The electronics of a floating pool robot lie in a plastic box under a flat 3 mm plastic cover, and the joint between them must keep out 1 m of water for 30 minutes. The box has a groove 5.2 mm wide, whose bottom lies 3.3 mm below the closed cover. Its outer edge is a trapezoid 85.5 mm deep, 212 mm wide at one end and 173 mm at the other, with corners of 8.6 mm radius. Twelve 2.9 mm screws into plastic hold the cover, up to 76 mm apart. Hot sun, chlorine and occasional opening for repair are normal. 10,000 robots are built a year, with one seal each.

A thin cover with screws up to 76 mm apart would bow over a hard seal and leak between them. The seal has to be soft and thick, so I choose closed-cell EPDM sponge, which stands sun and chlorine and soaks up no water.

It is die-cut from 5 mm sheet in one piece, without a joint that could open. The section is 5 × 5 mm, 0.1 mm clear of the groove on each side. Closing the cover squeezes it to 3.3 mm, about a third, which takes up waviness in both mouldings.

I estimate that it then pushes back with 0.3 N per mm of length. Over 5 mm of width that is 0.06 MPa, six times the 0.01 MPa of water at 1 m. Round the whole ring, some 530 mm, it adds up to 160 N, or 13 N a screw, which threads in plastic hold for years. The outer corners have 8.5 mm radius, so the strip keeps its width there.

The part in build123d (millimetres):

```python
"""Gasket."""

from build123d import *

COVER = [(50, -115), (65, -109.5), (121, -109.5), (96, 0)]
GASKET_INSET = 12.1
GASKET_R = 8.5
GASKET_W = 5
GASKET_T = 5


def both_sides(half):
    return half + [(-x, y) for x, y in half[::-1]]


def inset(points, t):
    """An anticlockwise outline, moved inward by t."""
    out = []
    for a, b, c in zip(points[-1:] + points, points, points[1:] + points[:1]):
        u, v = (Vector(b) - Vector(a)).normalized(), (Vector(c) - Vector(b)).normalized()
        p = Vector(b) + Vector(-u.Y - v.Y, u.X + v.X) * (t / (1 + u.dot(v)))
        out.append((p.X, p.Y))
    return out


def rounded(points, r):
    with BuildSketch() as sketch:
        Polygon(*points, align=None)
        fillet(sketch.vertices(), r)
    return sketch.sketch


def hatch_outline(t, r):
    return rounded(inset(both_sides(COVER[2:]), t), r)


outer = GASKET_INSET
inner = GASKET_INSET + GASKET_W
z = (0, GASKET_T)

radius = lambda t: GASKET_R + GASKET_INSET - t
with BuildPart() as band:
    extrude(Pos(0, 0, z[0]) * (hatch_outline(outer, radius(outer)) - hatch_outline(inner, radius(inner))), z[1] - z[0], dir=(0, 0, 1))

result = band.part
```
